A positioning axis finds its home more finely if its motor gives one light pulse a turn. This part turns with the motor shaft and makes that pulse in a fixed light sensor.

- Hub: a spigot 7 mm across and 1 mm long, with a 10 mm shoulder behind it; the part is bonded on.
- Sensor: a fork with a 2 mm gap, its beam parallel to the shaft. Its tips reach in to 8.3 mm from the shaft's axis, and its closed end lies at 11.7 mm.
- The beam must be blocked except once a turn.
- At assembly a motor carrier with a 22 mm bore is slid over the part.
- Speed up to 600 rpm; one turn moves the axis 1 mm.
- 450 a year.

The carrier's 22 mm bore sets the outside: 21.4 mm passes with 0.3 mm all round. The rim then reaches 10.7 mm from the axis, deep into the fork and 1 mm short of its closed end.

One open slit runs in 3 mm from the rim, to a radius of 7.7 mm. That is deeper than the fork's tips, so the beam is free wherever it crosses. The slit is 1 mm wide, about 6° of a turn at mid depth, or 17 µm of travel.

Stainless sheet of 0.5 mm stays flat and opaque, and leaves 0.75 mm on each side in the gap. The 7.2 mm bore leaves 0.1 mm round the spigot for adhesive. Outline and bore are laser-cut, and the disc is then tumbled.

CAD program (OpenSCAD, mm):

```openscad
// Slit disc.

$fn = 96;

foil = 0.5;
disc_d = 21.4;
disc_bore = 7.2;
slit_w = 1;
slit_deep = 3;

module disc() {
    linear_extrude(foil)
        difference() {
            circle(d = disc_d);
            circle(d = disc_bore);
            translate([disc_d / 2 - slit_deep, -slit_w / 2])
                square([disc_d / 2 + slit_deep, slit_w]);
        }
}

disc();
```
